- Joins a robot's rear bumper loop to the flat plate from which the bumper hangs.
- Datum: the plate's inner face, at the centre of the stay's seat. Out is away from the robot; mm.
- Plate: 6 thick, with a round 16.2 hole square through it. Nothing may stand out of its inner face.
- Loop: its upper rail, 16 across, runs crosswise with its centre 118.5 out and 54 down. The lower rail lies 80 further down.
- A mounting block stands 15 to one side of the stay's centre line.
- Load: 350 N on each stay, from a head-on push at the lower rail.
- In full view, in rain and road dirt, with no upkeep.
- Yearly need: 400, two for each robot.

A straight tube from plate to rail would enter the plate at a slant and need an oval hole. One bend lets the stay stand square in a round hole and still come down on the rail. It runs 87.5 mm straight out to the corner, then turns down by 60° on a 48 mm radius. The far end is coped to 16 mm, so it sits on the rail all round for welding.

The straight run is loaded most, all along its length, 134 mm above the lower rail: 350 × 134 = 46.9 N m. A 16 × 2 mm tube has a section modulus of 275 mm³, so it sees 171 MPa, plus 4 from the direct push. Annealed 304 yields at about 205, which is enough for the head-on push but not for a hit on one corner. That can put the whole 700 N on one stay: about 350 MPa, which would bend a tube of 304. So the stay is of duplex 2205, which yields at 450. Duplex stretches less than 304: it is sure to bear only 25%, and a bend on a 24 mm radius would stretch the tube's outside by 8 / 24 = 33%. On 48 mm it is 17%. The stay is welded with 2209 filler, which suits duplex.

Like 304, duplex needs no paint that knocks would chip. The tube starts flush with the plate's inner face. Its mouth is open there and its far end is shut by the rail, so rain and dirt that get in would stay. So after welding, the mouth is filled 10 mm deep with neutral-cure silicone sealant, flush with the plate.

The part in OpenSCAD (millimetres):

```openscad
// Rear stay, of duplex 2205. +x points out and +z up; the brief's datum lies at x = 322.5, y = 0, z = 360.

$fn = 192;
eps = 0.01;

TUBE_D = 16;
TUBE_BEND = 48;  // duplex is bent on three diameters
TUBE_WALL = 2;
FOOT_X = 322.5;

// rear bumper
rail_x = 441;
rail_high = 306;
stay_knee = 410;
stay_z = 360;

run = [rail_x - stay_knee, rail_high - stay_z];  // knee to rail, in x and z
turn = atan2(-run[1], run[0]);
tangent = TUBE_BEND * tan(turn / 2);
foot_length = stay_knee - FOOT_X - tangent;
rail_length = norm(run) - TUBE_D / 4 - tangent;

// A round bar along the stay's path, longer by over at both ends
module bent(d, over = 0) {
    translate([stay_knee - tangent, 0, stay_z - TUBE_BEND])
        rotate([90, 0, 0]) {
            translate([eps, TUBE_BEND, 0])
                rotate([0, -90, 0])
                    cylinder(d = d, h = foot_length + eps + over);
            rotate(90 - turn)
                rotate_extrude(angle = turn)
                    translate([TUBE_BEND, 0])
                        circle(d = d);
            rotate(-turn)
                translate([-eps, TUBE_BEND, 0])
                    rotate([0, 90, 0])
                        cylinder(d = d, h = rail_length + eps + over);
        }
}

difference() {
    bent(TUBE_D);
    bent(TUBE_D - 2 * TUBE_WALL, over = 1);

    // coped to the rail
    translate([rail_x, 0, rail_high])
        rotate([90, 0, 0])
            cylinder(d = TUBE_D, h = 2 * TUBE_D, center = true);
}
```
